To tension a robot's rubber track, an M6 hexagon screw pushes the front wheel's axle carrier forward along the hull's side, and a lock nut then secures it. This part is the fixed abutment that the screw turns in. Take the wall's outer face and the axle as datum: the carrier is 12 mm thick, lies on the wall and ends 42 mm behind the axle. Two M5 threads, 10 mm deep, wait in the wall 58 mm behind the axle, 14 mm above and below its height. With the drive at its peak in reverse, the track pushes back with 1.3 kN. The turning wheel leaves at least 25 mm of room off the wall. Mud and water reach everything, and 600 a year are needed.

The push of 1.3 kN runs parallel to the wall, so the abutment should be low and broad. A block of 6061-T6, milled from flat bar, is 42 mm high, 16 mm along the push and stands 16 mm off the wall.

The M6 thread goes right through, 9 mm from the wall. There the screw's tip still meets the 12 mm carrier edge over its full width, and the nut's corners clear the wall by about 3 mm.

The push tries to tilt the block with 1.3 kN × 9 mm = 12 N m. The two M5 screws sit 8 mm from the edge that it tilts about, so together they hold back 1.5 kN. Their 5.5 mm holes lie 14 mm above and below the jack's thread and don't cut into it. With 5 mm heads on top the stack is 21 mm high, inside the 25 mm.

The part in CadQuery (millimetres):

```python
"""Jack block. The origin lies on the wall's outer face, 58 mm behind the axle and at its height; x points rearward, y is vertical and z points off the wall."""

import cadquery as cq

CLEAR = {2: 2.4, 2.5: 2.9, 3: 3.4, 4: 4.5, 5: 5.5, 6: 6.6, 8: 9.0}
JACK_HOLE_Z = 14
JACK_T = 16
JACK_AXIS = 9


def make_jack_block():
    return (
        cq.Workplane("XY")
        .box(16, 2 * (JACK_HOLE_Z + 7), JACK_T, centered=(True, True, False))
        .edges("|Z")
        .fillet(3)
        .cut(
            cq.Workplane("XY")
            .pushPoints([(0, -JACK_HOLE_Z), (0, JACK_HOLE_Z)])
            .circle(CLEAR[5] / 2)
            .extrude(JACK_T)
        )
        .cut(cq.Workplane("YZ", origin=(-8, 0, JACK_AXIS)).circle(6 / 2).extrude(16))
    )


result = make_jack_block()
```
